Each of a servo motor's two sockets must stay closed against coolant and dust while no cable is plugged in, by a cap that cannot get lost, and the joint under the socket's flange must be sealed too; that makes 40,000 pieces a year. Measured from the underside of its 39 mm square flange, the socket has a 32 mm coupling thread that ends 21 mm up, and four M3 screws in a 31 mm square whose 5.6 mm heads reach 6.9 mm up. Around each screw a metal pad of 5.4 mm diameter holds the flange 0.8 mm off its seat, whose opening is at most 34.5 mm wide between flat sides, and the surface may reach about 118 °C.

Cap, tether and flange gasket are one HNBR moulding, so the cap is held by the socket's own screws and no extra piece is needed.

The gasket is 1 mm thick and the pads stop it at 0.8 mm, a squeeze of 20%. Its four 5.6 mm holes clear the pads.

The cap's bore is 31 mm on the 32 mm thread, so it grips by stretching about 3%. Its skirt is 14.5 mm long and flares to 32.4 mm at the mouth to start easily. Its outside is 36 mm free and about 36.9 mm when stretched on the thread, so it passes about 0.7 mm inside the screw heads.

The piece is moulded with the cap standing above the gasket, as when closed. The gasket's opening is also 32.4 mm, so one straight core can form the cap's inside and draw out downwards.

The tether is a band 7 mm wide and 1 mm thick, thin enough to bend aside. Opposite it a tab 9 mm wide and 2 mm thick reaches 29 mm from the axis, to pull the cap off.

The model, in FreeCAD:

```python
"""Dust cap. Cap, pull tab, tether and the socket's gasket in one; the socket's flange stands on z = 0."""

import math
import FreeCAD as App
import Part
from FreeCAD import Vector

GASKET_T, GASKET_SET = 1, 0.8  # free and squeezed
BLOCK_R = 2.5
STOP_D, STOP_PLAY = 5.4, 0.2  # bare pads reach through each socket's gasket: they set its squeeze and earth the shell
SOCKET_W = 39
SOCKET_PITCH = 31
SOCKET_D = 32
SOCKET_H = 21
DUST_D, DUST_GRIP, DUST_FLARE, DUST_SKIRT, DUST_TOP, DUST_RIM_D = 36, 1, 0.7, 14.5, 1.5, 37.5
TAB_REACH, TAB_W, TAB_T, TAB_DROOP = 29, 9, 2, 14
TETHER_REACH, TETHER_W = 27, 7


def tan(degrees):
    return math.tan(math.radians(degrees))


def square(pitch):
    return [(x * pitch / 2, y * pitch / 2) for x, y in ((1, 1), (-1, 1), (-1, -1), (1, -1))]


def corner_arcs(corners):
    """For each corner (x, y) or (x, y, radius) of a closed outline: the corner, or the start, middle and end of its rounding."""
    for before, corner, after in zip(corners[-1:] + corners[:-1], corners, corners[1:] + corners[:1]):
        tip = Vector(corner[0], corner[1], 0)
        if len(corner) == 2:
            yield [tip]
            continue
        a = (Vector(before[0], before[1], 0) - tip).normalize()
        b = (Vector(after[0], after[1], 0) - tip).normalize()
        half, radius = math.acos(a.dot(b)) / 2, corner[2]
        yield [tip + a * (radius / math.tan(half)),
               tip + (a + b).normalize() * (radius * (1 / math.sin(half) - 1)),
               tip + b * (radius / math.tan(half))]


def outline(corners):
    """A face through corners (x, y), or (x, y, radius) where a corner is rounded."""
    arcs = list(corner_arcs(corners))
    edges = []
    for a, b in zip(arcs, arcs[1:] + arcs[:1]):
        if len(a) == 3:
            edges.append(Part.Arc(*a).toShape())
        edges.append(Part.LineSegment(a[-1], b[0]).toShape())
    return Part.Face(Part.Wire(edges))


def section(corners):
    """Half a section through the axis, from corners (radius, z)."""
    return outline(corners).rotated(Vector(0, 0, 0), Vector(1, 0, 0), 90)


def strip(corners, width):
    """A section extruded to a width centred on the axis."""
    return section(corners).translated(Vector(0, -width / 2, 0)).extrude(Vector(0, width, 0))


DUST_H = SOCKET_H + DUST_TOP
DUST_FOOT = -(GASKET_T + GASKET_SET) / 2

bore, hem = (SOCKET_D - DUST_GRIP) / 2, SOCKET_H - DUST_SKIRT
root, droop = DUST_D / 2 - 1, (TAB_REACH - DUST_D / 2) * tan(TAB_DROOP)

cap = section([(0, SOCKET_H), (bore, SOCKET_H), (bore, hem + 1), (bore + DUST_FLARE, hem), (DUST_D / 2, hem, 0.5), (DUST_D / 2, SOCKET_H),
               (DUST_RIM_D / 2, SOCKET_H), (DUST_RIM_D / 2, DUST_H, 0.6), (bore - 1, DUST_H), (bore - 2, DUST_H - 0.4),
               (0, DUST_H - 0.4)]).revolve(Vector(0, 0, 0), Vector(0, 0, 1), 360)

tab = strip([(-root, DUST_H - 0.2), (-TAB_REACH, DUST_H - droop, 0.8), (-TAB_REACH, DUST_H - droop - TAB_T, 0.8),
             (-root, DUST_H - TAB_T - 0.2)], TAB_W)

loops = []
for inset in (0, GASKET_T):
    top, foot = DUST_H - 0.2 - inset, DUST_FOOT + inset
    loops.append(strip([(root, foot), (TETHER_REACH - 2 - 0.75 * inset, foot, 4 - inset), (TETHER_REACH + 1 - inset, 0.55 * DUST_H, 20 - inset),
                        (TETHER_REACH - 2 - 0.75 * inset, top, 6 - inset), (root, top)], TETHER_W))
tether = loops[0].cut(loops[1])

gasket = outline([(x, y, BLOCK_R) for x, y in square(SOCKET_W)]).translated(Vector(0, 0, DUST_FOOT)).extrude(Vector(0, 0, GASKET_T))
holes = [Part.makeCylinder(bore + DUST_FLARE, GASKET_T, Vector(0, 0, DUST_FOOT))]
holes += [Part.makeCylinder((STOP_D + STOP_PLAY) / 2, GASKET_T, Vector(x, y, DUST_FOOT)) for x, y in square(SOCKET_PITCH)]
gasket = gasket.cut(holes)

result = cap.fuse([tab, tether, gasket]).removeSplitter()
Part.show(result)
```
